Design the frame that lies on top of a −40 °C chamber and carries its sliding window. It must keep the cold of the steel lining from reaching the window's seat. Measure from the centre line and a cross line, rearward positive.

The lining is open over 230 mm each side and from −42 to 254 mm. Foam round it reaches 271 mm each side and from −82 to 295 mm.

Shut, the window covers 205 mm each side, from −46 to 184 mm. It slides flat on the frame, 175 mm rearward, to a soft stop that ends at 369 mm. Two tracks, 12 mm wide, start 205.5 mm from the centre and take M4 screws at −34 and 346 mm.

With the window open, hands need at least 300 × 150 mm. A cooler cover and a lamp shade hang below on M3 screws: at 160 mm each side, 228 mm back; and at 30 mm left and 190 mm right, 188 mm back. Wiped with ethanol. 200 yearly.

A metal frame would lead the lining's cold straight to the glass and frost its seat, so this one is ABS. It is cut from 12 mm sheet, thick enough to hold the track screws' threads, and needs no mould.

Outside it is 540 × 459 mm. It covers the foam's top nearly to its edges and runs on behind it to 374 mm, because the open window and its stop need support there.

The opening is 380 mm wide and goes from −36 to 168 mm. The shut window then laps it by 15 mm at each side, 10 mm in front and 16 mm behind. When the window is slid back 175 mm, its front edge stands at 129 mm, which leaves 380 × 165 mm for the hands.

Four M4 holes take the tracks. The four M3 holes for cover and shade are countersunk from above, since the window slides across them and a raised head would scratch or stop it.

The part in FreeCAD (millimetres):

```python
"""Rim."""

import FreeCAD as App
import Part
from FreeCAD import Vector

Z = Vector(0, 0, 1)
CLEAR = {3: 3.4, 4: 4.5, 5: 5.5, 6: 6.6, 8: 9}

OPENING_Y = (-47, 165)
RIM_T = 12
GLASS_HALF = 205
GLASS_Y = (-46, 184)
TRACK_X, TRACK_W, TRACK_H, TRACK_Y, TRACK_HALF = GLASS_HALF + 0.5, 12, 22, 156, 212
TRACK_HOLES = [(TRACK_X + TRACK_W / 2, y, TRACK_H) for y in (-190, 190)]
COVER_SCREWS, SHADE_SCREWS = [(x, 228, 0) for x in (-160, 160)], [(x, 188, 0) for x in (-30, 190)]
ROOM_X = 230
FOAM = 40


def block(xs, ys, zs, r):
    """A box with its upright edges rounded."""
    box = Part.makeBox(xs[1] - xs[0], ys[1] - ys[0], zs[1] - zs[0], Vector(xs[0], ys[0], zs[0]))
    return box.makeFillet(r, [e for e in box.Edges if e.BoundBox.ZLength > 1])


def rods(d, length, points, way=Z):
    return [Part.makeCylinder(d / 2, length, Vector(*p), way) for p in points]


def sunk(d, depth, points, way=Z):
    """Clearance holes with 90 degree countersinks, running along way."""
    heads = [Part.makeCone(1.12 * d, 0, 1.12 * d, Vector(*p), way) for p in points]
    return rods(CLEAR[d], depth, points, way) + heads


rim = block((-ROOM_X - FOAM, ROOM_X + FOAM), (-85, TRACK_Y + TRACK_HALF + 6), (-RIM_T, 0), 8)
rim = rim.cut(block((-190, 190), (GLASS_Y[0] + 10, OPENING_Y[1] + 3), (-RIM_T, 0), 8))
rim = rim.cut(rods(4, RIM_T, [(s * x, TRACK_Y + y, 0) for x, y, _ in TRACK_HOLES for s in (-1, 1)], -Z))
rim = rim.cut(sunk(3, RIM_T, COVER_SCREWS + SHADE_SCREWS, -Z))

result = rim.removeSplitter()
Part.show(result)
```
